This housing holds a small voltmeter in the face of a handheld tester. Heights are from the face's outer surface, positive outwards; positions are from the meter's centre.

- Face: 2.2 mm thick, cutout 45.5 x 26.5 mm. A label begins 15.4 mm below centre, a raised edge 15.1 mm above.
- Window: 39.6 x 22.8 x 0.5 mm film, stuck in from behind.
- Display: 30.2 x 14 x 7.2 mm, on the front of a 42.2 x 23.2 x 1.2 mm board. It must stay 0.5 mm behind the window. The board has a tab midway along each long side, 5 mm wide, projecting 0.75 mm.
- Cable plug: 7.8 mm wide, enters behind the board from the left end.
- Main circuit board: at -18.6 mm.

The digits, 9 mm high, are read at 45 degrees. Everything fits by hand without fasteners. One mould may have two side slides. 10,000 a year, indoors.

With no fasteners allowed, the housing snaps into the face and the board snaps into the housing. Both need features across the pull, so I put them on the two long sides, where two slides form them. The material is dark blue ABS.

The bezel is 48 x 29 mm and covers the cutout by 1.25 mm all round. Its opening slopes down to 37 x 18.5 mm, close above the digits, so they stay visible at 45 degrees.

The body is 45.2 x 26.2 mm and 13.5 mm deep. Four arms, 9 mm long and 6 mm wide, bend 0.5 mm on entry. With 1.17 mm at the root and the barb's crest 8.4 mm from it, the strain is 1.5 x 1.17 x 0.5 / 8.4² = 1.2%, which ABS takes.

The board rests on four ledges that set the gap behind the window. Its tabs click into slots in wall tongues freed by slits. A 10 mm notch in the left end lets the plug in.

CAD program (FreeCAD, mm):

```python
"""Meter housing."""

import math

import FreeCAD as App
import Part
from FreeCAD import Vector

WALL = 2.2
DRAFT = 1
RIB_DRAFT = 0.6
PLAY = 0.1
BEZEL = (48, 29, 2)
BEZEL_R = 0.6
BEVEL, SIGHT, BEVEL_DEPTH, BEZEL_EDGE = (42, 22.5), (37, 18.5), 1.6, (1, 0.6)
METER_BODY, METER_WALL, METER_LIP = (45.2, 26.2, 13.5), 1.4, 0.6
ARM_X, ARM_W, ARM_L, SLIT, BARB, BARB_LAND, RAMP = 12, 6, 9, 1.1, 0.65, 0.6, 4
WINDOW = (39.6, 22.8, 0.5)
WINDOW_GAP = 0.5
DISPLAY = (30.2, 14, 7.2)
METER_BOARD, TAB_W, TAB_OUT, LATCH_W = (42.2, 23.2, 1.2), 5, 0.75, 8.5
LEDGE, LEDGE_Y, WIRE_NOTCH = (1.6, 1), 9, 10  # the board lies on four ledges, and its plug comes in through the end wall
DISPLAY_Z = -METER_LIP - WINDOW[2] - WINDOW_GAP - DISPLAY[2]  # from the bezel's underside
METER_BOARD_Z = DISPLAY_Z - METER_BOARD[2]

ORIGIN, X_AXIS, Y_AXIS, Z_AXIS = Vector(0, 0, 0), Vector(1, 0, 0), Vector(0, 1, 0), Vector(0, 0, 1)


def rectangle(width, depth, z):
    """A rectangular wire centred on the Z axis."""
    x, y = width / 2, depth / 2
    return Part.makePolygon([
        Vector(-x, -y, z), Vector(x, -y, z), Vector(x, y, z), Vector(-x, y, z), Vector(-x, -y, z),
    ])


def block(width, depth, height, x, z):
    """A box centred on (x, 0), rising from z."""
    return Part.makeBox(width, depth, height, Vector(x - width / 2, -depth / 2, z))


def prism(points, half_length, x=0):
    """A (y, z) profile extruded along X, half_length to each side of x."""
    corners = [Vector(x - half_length, y, z) for y, z in points]
    face = Part.Face(Part.makePolygon(corners + corners[:1]))
    return face.extrude(Vector(2 * half_length, 0, 0))


def drafted(width, depth, z, height, taper):
    """A rectangular block from z, narrowing along its height for a positive taper."""
    change = 2 * abs(height) * math.tan(math.radians(taper))
    return Part.makeLoft(
        [rectangle(width, depth, z), rectangle(width - change, depth - change, z + height)], True
    )


def bezel_block():
    """The bezel's drafted block with its rounded corners."""
    length, width, height = BEZEL
    inset = height * math.tan(math.radians(DRAFT))
    x, y = length / 2 - BEZEL_R, width / 2 - BEZEL_R

    def section(size):
        return [(-size / 2, 0), (size / 2, 0), (size / 2 - inset, height), (-size / 2 + inset, height)]

    lengthwise = prism(section(width), x)
    crosswise = prism(section(length), y).rotated(ORIGIN, Z_AXIS, 90)
    corners = []
    for angle, cx, cy in ((0, x, y), (90, -x, y), (180, -x, -y), (270, x, -y)):
        corner = Part.makeCone(BEZEL_R, BEZEL_R - inset, height, ORIGIN, Z_AXIS, 90)
        corners.append(corner.rotated(ORIGIN, Z_AXIS, angle).translated(Vector(cx, cy, 0)))
    return lengthwise.multiFuse([crosswise] + corners).removeSplitter()


def bezel_profile(width):
    """The bezel's chamfered section, drawn through its whole length."""
    run, drop = BEZEL_EDGE
    return prism([
        (-width / 2, 0),
        (width / 2, 0),
        (width / 2, BEZEL[2] - drop),
        (width / 2 - run, BEZEL[2]),
        (-width / 2 + run, BEZEL[2]),
        (-width / 2, BEZEL[2] - drop),
    ], BEZEL[0])


def meter_bevel():
    return Part.makeLoft([rectangle(*SIGHT, BEZEL[2] - BEVEL_DEPTH), rectangle(*BEVEL, BEZEL[2])], True)


def meter_room():
    room = drafted(
        METER_BODY[0] - 2 * METER_WALL, METER_BODY[1] - 2 * METER_WALL,
        -METER_LIP, METER_LIP - METER_BODY[2], -RIB_DRAFT,
    )
    # lead-ins for the board's tabs
    tip, root = METER_BOARD[1] / 2 + TAB_OUT, METER_BOARD[1] / 2
    lead_ins = prism(
        [(-tip, -METER_BODY[2]), (tip, -METER_BODY[2]), (root, METER_BOARD_Z - 1), (-root, METER_BOARD_Z - 1)],
        TAB_W / 2 + 2 * PLAY,
    )
    return room.fuse(lead_ins)


def latch_slot(x, top, bottom, depth):
    """An upright slot through both long walls, round at its top and open at its bottom."""
    r = SLIT / 2
    left, right = Vector(x - r, -depth, top - r), Vector(x + r, -depth, top - r)
    arc = Part.Arc(left, Vector(x, -depth, top), right).toShape()
    sides = Part.makePolygon([right, Vector(x + r, -depth, bottom), Vector(x - r, -depth, bottom), left])
    return Part.Face(Part.Wire([arc] + sides.Edges)).extrude(Vector(0, 2 * depth, 0))


side, catch = METER_BODY[1] / 2, -WALL - 2 * PLAY
barb = prism(
    [(side - 0.5, catch), (side - 0.5, catch - RAMP - 2), (side + BARB, catch - BARB_LAND), (side + BARB, catch)],
    ARM_W / 2, ARM_X,
)
barbs = [barb, barb.mirror(ORIGIN, X_AXIS)]
barbs += [b.mirror(ORIGIN, Y_AXIS) for b in barbs]

bezel = (
    bezel_block()
    .common(bezel_profile(BEZEL[0]).rotated(ORIGIN, Z_AXIS, 90))
    .common(bezel_profile(BEZEL[1]))
)
housing = (
    bezel
    .fuse(drafted(METER_BODY[0], METER_BODY[1], 0, -METER_BODY[2], RIB_DRAFT))
    .cut(meter_bevel())
    .cut(meter_room())
    .cut(block(*SIGHT, 2 * BEZEL[2], 0, -BEZEL[2]))
)

ledge = drafted(*LEDGE, DISPLAY_Z, -DISPLAY_Z, -RIB_DRAFT)
ledge_x = (WINDOW[0] + 6 * PLAY + LEDGE[0]) / 2
for x in (-ledge_x, ledge_x):
    for y in (-LEDGE_Y, LEDGE_Y):
        housing = housing.fuse(ledge.translated(Vector(x, y, 0)))

wire_notch = drafted(4 * METER_WALL, WIRE_NOTCH, METER_BOARD_Z, -METER_BODY[2], -DRAFT)
housing = housing.cut(wire_notch.translated(Vector(-METER_BODY[0] / 2, 0, 0)))

# slits round the snap arms, and a slotted latch for each of the board's tabs
arm_z = catch - ARM_L
latch_x = (LATCH_W + SLIT) / 2
tab_h = METER_BOARD[2] + 3 * PLAY
openings = [block(TAB_W + 4 * PLAY, 2 * side, tab_h, 0, METER_BOARD_Z)]
for s in (-1, 1):
    slit = block(ARM_W + 2 * SLIT, 2 * side, ARM_L + SLIT, s * ARM_X, arm_z)
    arm = block(ARM_W, 2 * side, ARM_L, s * ARM_X, arm_z)
    openings.append(slit.cut(arm))
    openings.append(latch_slot(s * latch_x, -1, -METER_BODY[2] - 1, side))
for opening in openings:
    housing = housing.cut(opening)
housing = housing.multiFuse(barbs).removeSplitter()

result = housing
Part.show(result)
```
